- A hinged guard over twelve mains-voltage screw terminals on a servo drive's front. The wiring must stay visible, and a hand must open it without a tool.
- x right from the drive's middle, y back from its front face, z up.
- Terminal bay: z = 15 to 117.5, x = -25 to 0.2, 9 mm deep, open at the left for wires. The terminal block fills x = -17 to -4.3 from y = 3 back.
- Hinge: upright axis at x = -2.3, y = 2.5, with a 2.8 mm round seat in the bay's upper and lower wall. The seats are open to the back; at each end a saddle with its front at y = 4.4 reaches 1.5 mm into the bay and keeps the hinge forward. It swings 90 degrees.
- Two ribs in the bay, at z = 41.5 and 74.5, 1.5 mm thick, begin at y = 1.5. Each has a 0.4 mm bead on both sides at y = 6.5, with a 25 degree ramp behind, and is cut away in front of the bead from x = -22.8 to -17.
- Should let go at about 10 N.
- 40 °C cabinet air; 10,000 a year.

Transparent flame-retardant polycarbonate shows the wiring and is tough enough for hinge pins and snaps, so plate, pins and catches are one moulding.

The plate is 1.5 mm thick and fills the space in front of the ribs. Two 2.6 mm pins on short knuckles turn in the 2.8 mm seats.

Two forks reach 7.2 mm back and straddle the ribs. Their arms are 1.1 mm thick and hook behind the beads. Each arm bends 0.45 mm to pass: over its 6 mm length that strains it by 1.5 × 1.1 × 0.45 / 6² = 2 %, which polycarbonate stands repeatedly. The four arms together let go at about 10 N. At rest the hooks lie on the ramps and pinch the rib by up to 0.05 mm a side: a lasting strain of 1.5 × 1.1 × 0.05 / 6² = 0.2 %, which polycarbonate bears.

A 2.5 mm lip behind the free edge gives a finger its grip. One slide in the mould forms the hooks.

The model, in build123d:

```python
"""Terminal cover."""

import math
from build123d import *

DRIVE_W = 50
SIDE = DRIVE_W / 2
BAY_Z0 = 15
BAY_Z1 = 117.5
BAY_RIBS = (41.5, 74.5)
COVER_T = 1.5
COVER_PIVOT = (-2.3, 2.5)
COVER_PIN_D = 2.6
PIVOT_PLAY = 0.2
RIB_W = 1.5
BEAD_Y = 6.5
BEAD_H = 0.4
BEAD_RAMP = 25
CLIP_X, CLIP_T, CLIP_L, CLIP_GRIP = (-21, -18.5), 1.1, 7.2, 0.05  # the cover's two forks hook behind the beads and let go at 10 N


def outline(plane, points, radius=0):
    """A closed polygon on a plane; a third number in a point rounds that corner."""
    path, count = [], len(points)
    for k, p in enumerate(points):
        corner, r = Vector(*p[:2]), p[2] if len(p) > 2 else radius
        back, ahead = ((Vector(*points[n % count][:2]) - corner).normalized() for n in (k - 1, k + 1))
        half = math.radians(back.get_angle(ahead)) / 2
        run, bulge = r / math.tan(half), r / math.sin(half) - r
        path.append((corner + back * run, corner + (back + ahead).normalized() * bulge, corner + ahead * run) if r else (corner,))
    edges = []
    for here, after in zip(path, path[1:] + path[:1]):
        edges += [Edge.make_three_point_arc(*here)] if len(here) > 1 else []
        edges.append(Edge.make_line(here[-1], after[0]))
    face = Face(Wire(edges))
    return plane * (face if face.normal_at().Z > 0 else -face)


def patch(plane, u0, u1, v0, v1, radius=0):
    return outline(plane, [(u0, v0), (u1, v0), (u1, v1), (u0, v1)], radius)


def across(x):
    """The drive's (y, z) plane at x, facing right."""
    return Plane.YZ.offset(x)


def facing(y):
    """The drive's (x, z) plane at y, facing the front."""
    return Plane.XZ.offset(-y)


def block(x0, x1, y0, y1, z0, z1):
    return Solid.make_box(abs(x1 - x0), abs(y1 - y0), abs(z1 - z0), Plane((min(x0, x1), min(y0, y1), min(z0, z1))))


def drafted(face, amount, draft):
    """A face drawn out along its normal (or against it), narrowing by the draft angle."""
    return Solid.extrude_taper(face if amount > 0 else -face, face.normal_at() * amount, draft)


def pin(at, way, d, length, draft=0):
    plane = Plane(at, z_dir=way)
    return Solid.make_cone(d / 2, d / 2 - length * math.tan(math.radians(draft)), length, plane) if draft else Solid.make_cylinder(d / 2, length, plane)


def turned(points):
    """A solid of revolution about z from (radius, z) corners."""
    return Solid.revolve(outline(Plane.XZ, points), 360, Axis.Z)


KNUCKLE_D, KNUCKLE_L, GRIP_Z = 3.6, 12, (47, 58.5)
BEAD_CREST = RIB_W / 2 + BEAD_H
FORK_GAP = BEAD_CREST + 0.05


def behind_bead(half_width):
    """Where the bead's rear ramp has narrowed to a half width."""
    return BEAD_Y + (BEAD_CREST - half_width) / math.tan(math.radians(BEAD_RAMP))


def fork_jaw():
    """(y, distance from the rib's middle) along the inner side of a fork's arm: shank, hook and lead-in."""
    hook = RIB_W / 2 - CLIP_GRIP
    return [(COVER_T, FORK_GAP), (behind_bead(FORK_GAP), FORK_GAP), (behind_bead(hook), hook), (behind_bead(hook) + 0.2, hook), (COVER_T + CLIP_L, FORK_GAP)]


(hinge_x, hinge_y), z0, z1 = COVER_PIVOT, BAY_Z0 + PIVOT_PLAY, BAY_Z1 - PIVOT_PLAY
with BuildPart() as cover:
    extrude(patch(facing(COVER_T), 0.2 - SIDE, hinge_x, z0, z1), COVER_T)
    fillet(cover.faces().sort_by(Axis.Y)[0].edges(), 0.4)
    add(drafted(patch(facing(COVER_T), 0.2 - SIDE, 1.7 - SIDE, *GRIP_Z), -2.5, 1))  # finger grip
    arm = [*fork_jaw(), (COVER_T + CLIP_L, FORK_GAP + CLIP_T - 0.08), (COVER_T, FORK_GAP + CLIP_T)]
    for z in BAY_RIBS:
        fork = drafted(patch(facing(COVER_T), *CLIP_X, z - 3, z + 3), -CLIP_L, 1)
        for side in (-1, 1):
            add(Solid.extrude(outline(across(-SIDE), [(y, z + side * w) for y, w in arm]), (SIDE, 0, 0)) & fork)
    for z, way in ((z0, 1), (z1, -1)):
        add(pin((hinge_x, hinge_y, z), (0, 0, way), KNUCKLE_D, KNUCKLE_L))
        add(block(hinge_x - KNUCKLE_D / 2, hinge_x, COVER_T - 0.5, hinge_y, z, z + way * KNUCKLE_L))
        add(Plane((hinge_x, hinge_y, z), z_dir=(0, 0, -way)) * turned([(0, 0), (COVER_PIN_D / 2, 0), (COVER_PIN_D / 2, 1.3), (COVER_PIN_D / 2 - 0.3, 1.6), (0, 1.6)]))

result = cover.part
```
